Three small zinc castings, stacked on tapered dowels, form the rear of a cable plug. Two of these fasteners clamp each stack for good.

- Grip between the two end seats: 10.55 mm.
- The holes through the stack are drafted; the narrowest place is 1.98 mm.
- Each end seat is the floor of a notch 3.1 mm wide and 0.9 mm deep, open to one side. Nothing may stand out of it.
- The dowels take the shear. A 90 N pull, acting 0.45 mm above the joint of the outer casting, tries to tip it: about 40 N·mm for the pair.
- Fitting it must not crack the castings.
- Dry indoor air, 0–70 °C. The plug is never reopened.
- 800,000 a year.

A permanent joint closed with little force on brittle castings points to a semi-tubular rivet: only a thin rim is rolled over, and the shank is not swelled in its hole. It is cold headed from soft C10C steel and nickel plated.

The shank is 1.8 mm, which leaves 0.18 in the narrowest hole before plating. The head is 2.9 across and 0.6 high, 1.6 shank diameters, which heads easily. It lies 0.3 below the surface of its notch.

At the other end a 1.1 mm hollow leaves a rim 0.35 thick. Rolled out, the tail is 2.7 across and 0.45 high, and ends 0.45 below the surface. The hollow goes only 0.3 below the seat, so the shank stays solid through nearly all of the grip.

Tipping asks little of it: 40 N·mm over a few millimetres is some 10 N, on a solid section of 2.5 mm².

The part in CadQuery (millimetres):

```python
"""Rivet. Semi-tubular rivet with its head under z = 0, rolled over; with tail, as headed and so much longer."""

import cadquery as cq

REAR_Z = -10.55
EDGE_R = 0.3
COVER_H = 1.8
NOTCH_DEPTH = 0.9
TAIL_D = 2.7
TAIL_H = 0.45
HOLLOW_D = 1.1
RIVET_D = 1.8
HEAD_D = 2.9
HEAD_H = 0.6
HOLLOW_Z = 0.3
RIVET_L = COVER_H - REAR_Z - 2 * NOTCH_DEPTH
tail = 0

rivet = cq.Workplane("XY").circle(HEAD_D / 2).extrude(-HEAD_H).faces("<Z").edges().fillet(EDGE_R)
rivet = rivet.union(cq.Workplane("XY").circle(RIVET_D / 2).extrude(RIVET_L + tail))
if not tail:
    rivet = rivet.union(cq.Workplane("XY").workplane(offset=RIVET_L).circle(TAIL_D / 2).extrude(TAIL_H))
rivet = rivet.cut(
    cq.Workplane("XY").workplane(offset=RIVET_L - HOLLOW_Z).circle(HOLLOW_D / 2).extrude(RIVET_L)
)
if not tail:
    rivet = rivet.faces(">Z").edges().fillet(EDGE_R)

result = rivet
```
